On hair shears the little finger lies on a support that stands out from the back of each ring. Please design that support.

Datum is a flat 4.5 mm spot face on the ring. In its centre is an M2.5 hole; the ring is about 3.2 mm thick there, and a finger lies on the far side, so nothing may come through. The first 0.9 mm of the hole is opened to 2.8 mm, to take a 2 x 0.5 mm O-ring that should stop the thread working loose. The little finger presses sideways with up to 10 N, about 10 mm out from the face. Keep within 20 mm of the face so that the shears still fit their pouch. The support is handled all day with wet hands and wiped with disinfectant. The user must be able to replace it. There are two on each pair, so 10,000 a year.

A round peg can be turned complete from 303 stainless bar in one chucking, with its stud in the same piece; it is then blackened.

The M2.5 stud is 3.0 mm long and stops just short of the finger inside the ring. Its first 0.9 mm is a 2 mm neck. In the 2.8 mm counterbore that leaves 0.4 mm for the 0.5 mm O-ring, a 20 percent squeeze that grips the peg. The foot is 3.6 mm across, so it seats on steel around the counterbore and the rubber carries no side load.

Under 10 N the thread root is the weakest section: 10 x 10.9 / 0.73 = 150 MPa, which 303 stands.

The peg is 16.9 mm long. It narrows to about 3.1 mm a third of the way out and swells to 5.3 mm near the end, which keeps the finger from sliding off. The end is stepped and domed, and a shallow groove runs round the foot.

CAD program (CadQuery, mm):

```python
"""Finger rest."""

import math

import cadquery as cq

STUD = 2.5
STUD_LENGTH, STUD_RELIEF, STUD_CHAMFER = 3.0, 0.9, 0.2
REST_FOOT, REST_WAIST, REST_BELLY = (1.8, 1.2), (1.55, 5.6), (2.6, 13.8)  # radius and height
REST_CREST, REST_RIM, REST_BUTTON, REST_LENGTH = (2.65, 14.5), (2.35, 15.2), 2.05, 16.9
GROOVE_DEPTH = 0.15
GROOVE_R = 0.5
REST_GROOVE = 0.7
WASHER_BORE = 2.0
STUD_SIDE = [(0, -STUD_LENGTH), (STUD / 2 - STUD_CHAMFER, -STUD_LENGTH), (STUD / 2, STUD_CHAMFER - STUD_LENGTH),
             (STUD / 2, -STUD_RELIEF), (WASHER_BORE / 2, -STUD_RELIEF), (WASHER_BORE / 2, 0)]

# half the width of the groove where it opens on the foot
groove_half = math.sqrt(GROOVE_R**2 - (GROOVE_R - GROOVE_DEPTH) ** 2)

# the button is a spherical cap centred on the axis
button = (REST_BUTTON, REST_RIM[1])
cap_height = REST_LENGTH - button[1]
cap_r = (REST_BUTTON**2 + cap_height**2) / (2 * cap_height)
cap_angle = math.atan2(cap_height, REST_BUTTON)
cap_mid = (cap_r * math.sin(cap_angle), REST_LENGTH - cap_r * (1 - math.cos(cap_angle)))

rest = (
    cq.Workplane("XZ")
    .polyline(STUD_SIDE)
    .lineTo(REST_FOOT[0], 0)
    .lineTo(REST_FOOT[0], REST_GROOVE - groove_half)
    .threePointArc((REST_FOOT[0] - GROOVE_DEPTH, REST_GROOVE), (REST_FOOT[0], REST_GROOVE + groove_half))
    .lineTo(*REST_FOOT)
    .threePointArc(REST_WAIST, REST_BELLY)
    .threePointArc(REST_CREST, REST_RIM)
    .lineTo(*button)
    .threePointArc(cap_mid, (0, REST_LENGTH))
    .close()
    .revolve(360, (0, 0, 0), (0, 1, 0))
)

result = rest
```
